We need the floor of a bench rocking shaker. It carries everything and holds the rear sockets. Origin: its top face, under the platform's centre; x right, y back.

- Two pivot posts, M6, at (0, ±149.4); the front one presses down with up to 160 N.
- Feet, M6, at x ±152, y −188 and 152.
- Pillars, M4, at (±171, ±120.5) and (±134.5, ±125).
- Motor bracket, M4, at x 49 and 103, y −30.5 and −6.5.
- Power supply, M3, at x −111 and −49, y ±37.
- Circuit board on M3 standoffs, 4.2 mm holes, at x 19 and 71, y 99.5 and 159.5.
- Sockets facing back at y 174.5: mains, 27.5 x 32 at x −120, 25.5 up, with M3 screws 20 to either side; serial, 35 x 17 at x 45, 21 up.

The housing's inner wall runs round it at x ±177, y −214 to 177, bowing forward to −227, and to −224 round x 70 and 130. Its ceiling is 48 up. Over the floor stand the supply (x −121 to −39, y ±49.5), the motor with its bracket (x 39 to 170, y −49 to 4) and the circuit board (x 14 to 76, y 90.5 to 170.5). Cooling air enters here, cables need tying down and mains earth needs a stud. 3,000 a year.

The post loads decide the plate. Take 160 N midway between feet 304 mm apart, carried by a strip only 100 mm wide: 160 x 304/4 over the section left beside the hole gives about 90 MPa in 3 mm steel. S355 takes that easily, but the strip sags 2 mm, to be measured.

The sockets need an upright face, so I fold the rear edge up into a panel 224 mm wide. One laser-cut blank then gives floor and panel with a single bend, and no joint between them in the earth path. Slots 3 mm wide at both ends of the bend relieve it, and the bend's inner radius is one thickness. That needs the cold-forming grade, S355MC; plain S355 could crack there.

Sixteen slots of 3 x 36 mm let air in. They lie clear of the supply, motor and board, so splash from below doesn't strike these. Six pairs of short slots leave 5 mm bridges for cable ties. A 4 mm hole takes a pressed-in earth stud. The outline follows the housing, 4 mm inside its outer rim. Zinc plating keeps the surface conductive.

The model, in CadQuery:

```python
"""Base. Heights count from the bench: the brief's origin, the floor's top face, lies at z = 23."""

import math
import cadquery as cq

AHEAD = (0, -1, 0)
LEFT = (-1, 0, 0)


def corners(x, y):
    return [(i * x, j * y) for j in (-1, 1) for i in (-1, 1)]


HALF_W, FRONT_Y, REAR_Y, CORNER_R = 180, -217, 180, 14
BOW_X, BOW_Y, BOW_R, BOW_BLEND = -87, -230, 285, 20
LOBE_Y, LOBE_R, LOBE_BLEND = -208.5, 18.5, 4
WELLS = corners(171, 120.5)
KNOBS = [(70, -48), (130, -48)]
FOOT_H = 20
FEET = [(x, y) for y in (-188, 152) for x in (-152, 152)]
BASE_T, BASE_INSET = 3, 4
REAR_X, REAR_TOP, RELIEF = (-148, 76), 69.5, 3  # the base's rear panel
REAR_FACE = REAR_Y - BASE_INSET - 1.5  # its top clears the housing's drafted wall
INLET_AT = (-120, 48.5)
INLET_CUT = (27.5, 32)
INLET_EARS = [(-20, 0), (20, 0)]
PORT_AT, PORT_CUT = (45, 44), (35, 17)  # nine-pin D-sub
SUPPLY_AT = (-80, 0)
SUPPLY_HOLES = corners(31, 37)
EARTH_AT = (-85, 118)
DRIVER_D = 80
DRIVER_AT, DRIVER_HOLES = (PORT_AT[0], REAR_FACE - BASE_T - 1 - DRIVER_D / 2), [(x, y) for y in (-31, 29) for x in (-26, 26)]
VENTS, VENT = [(x + 10 * k, y) for x, y in ((-115, -85), (60, 45)) for k in range(8)], (3, 36)  # none lies under the supply, motor or driver
TIES = {"rear": (-152, 90), "flank": (-152, 10), "side": (-152, -70), "inner": (-25, 85), "middle": (20, 45), "front": (20, -95)}  # bridges for cable ties
TIE_SLOT, TIE_BRIDGE = (3, 6), 5
COVER_SCREWS = corners(134.5, 125)
PLATE = 320
PLATE_T = 4
CARRIER_T = 2
CARRIER_PLAY = 0.6
CARRIER_D = PLATE - 2 * (PLATE_T + CARRIER_PLAY)
BALL_W = 8
POST_Y = CARRIER_D / 2 - CARRIER_T - BALL_W / 2
LEVER = 64
LINK_Y = -70
PIN_SPACER = 4
BEARING_W = 5
MOTOR_OUT = 18
GEARBOX_X = 12
CRANK_Y = LINK_Y + BEARING_W / 2 + PIN_SPACER
MOTOR_Y = CRANK_Y + MOTOR_OUT
MOUNT_T = 3
MOUNT_HOLES = [(GEARBOX_X + x, y) for y in (18, 42) for x in (-27, 27)]


def angle(plane, along_x, along_y, t, length):
    """A sheet with one bend; the outer corner of its section is the plane's origin."""
    return (
        cq.Workplane(plane)
        .moveTo(2 * t, 0)
        .lineTo(along_x, 0)
        .lineTo(along_x, t)
        .lineTo(2 * t, t)
        .tangentArcPoint((t, 2 * t), relative=False)
        .lineTo(t, along_y)
        .lineTo(0, along_y)
        .lineTo(0, 2 * t)
        .tangentArcPoint((2 * t, 0), relative=False)
        .close()
        .extrude(length)
    )


def plan(inset):
    """A sheet with the housing's outline at its rim, set in all round."""
    side, front, rear = HALF_W - inset, FRONT_Y + inset, REAR_Y - inset
    bow_r, bow_centre = BOW_R - inset, BOW_Y + BOW_R
    bow_end = BOW_X + math.sqrt(bow_r**2 - (bow_centre - front) ** 2)
    bow_side = bow_centre - math.sqrt(bow_r**2 - (side + BOW_X) ** 2)
    return (
        cq.Workplane("XY", origin=(0, 0, FOOT_H))
        .moveTo(-side, bow_side)
        .threePointArc((BOW_X, BOW_Y + inset), (bow_end, front))
        .lineTo(side, front)
        .lineTo(side, rear)
        .lineTo(-side, rear)
        .close()
        .extrude(BASE_T)
        .pushPoints([(x, LOBE_Y) for x, _ in KNOBS])
        .circle(LOBE_R - inset)
        .extrude(BASE_T)
        # hollow corners widen with the inset, outer ones tighten
        .edges("|Z")
        .filter(lambda e: 0 < e.Center().x < side - 1 and abs(e.Center().y - front) < 0.01)
        .fillet(LOBE_BLEND + inset)
        .edges("|Z")
        .filter(lambda e: abs(e.Center().x - bow_end) < 0.01 and abs(e.Center().y - front) < 0.01)
        .fillet(BOW_BLEND + inset)
        .edges("|Z")
        .filter(lambda e: abs(e.Center().x) > side - 0.01)
        .fillet(CORNER_R - inset)
    )


def shifted(points, by):
    return [(x + by[0], y + by[1]) for x, y in points]


MOUNT_AT = (LEVER, MOTOR_Y - MOUNT_T)
POSTS, PILLARS, MOUNT_SCREWS = [(0, -POST_Y), (0, POST_Y)], WELLS + COVER_SCREWS, shifted(MOUNT_HOLES, MOUNT_AT)
BASE_HOLES = {6.6: POSTS + FEET, 4.5: PILLARS + MOUNT_SCREWS, 3.4: shifted(SUPPLY_HOLES, SUPPLY_AT), 4.2: shifted(DRIVER_HOLES, DRIVER_AT), 4: [EARTH_AT]}


def base_floor():
    """The flat of the base as far as the rear panel's bend, with vents and bridges for cable ties."""
    tie_x = (TIE_BRIDGE + TIE_SLOT[0]) / 2
    return (
        plan(BASE_INSET)
        .pushPoints([(sum(REAR_X) / 2, REAR_FACE)])
        .rect(REAR_X[1] - REAR_X[0], 4 * BASE_T)
        .cutBlind(BASE_T)
        .pushPoints([(REAR_X[0] - RELIEF / 2, REAR_FACE), (REAR_X[1] + RELIEF / 2, REAR_FACE)])
        .slot2D(6 * BASE_T + RELIEF, RELIEF, 90)
        .cutBlind(BASE_T)
        .pushPoints(VENTS)
        .slot2D(VENT[1], VENT[0], 90)
        .cutBlind(BASE_T)
        .pushPoints([(x + dx, y) for x, y in TIES.values() for dx in (-tie_x, tie_x)])
        .slot2D(TIE_SLOT[1], TIE_SLOT[0], 90)
        .cutBlind(BASE_T)
    )


base = base_floor()
for d, points in BASE_HOLES.items():
    base = base.pushPoints(points).circle(d / 2).cutBlind(BASE_T)

rear_plane = cq.Plane(origin=(REAR_X[1], REAR_FACE, FOOT_H), xDir=AHEAD, normal=LEFT)
base = base.union(angle(rear_plane, 3 * BASE_T, REAR_TOP - FOOT_H, BASE_T, REAR_X[1] - REAR_X[0]))

panel = cq.Workplane("XZ", origin=(0, REAR_FACE, 0))
for at, cut in ((INLET_AT, INLET_CUT), (PORT_AT, PORT_CUT)):
    base = base.cut(panel.pushPoints([at]).rect(*cut).extrude(BASE_T).edges("|Y").fillet(1.5))
ears = cq.Workplane("XZ", origin=(0, REAR_FACE, 0)).pushPoints(shifted(INLET_EARS, INLET_AT)).circle(1.7).extrude(BASE_T)
base = base.cut(ears)

result = base
```
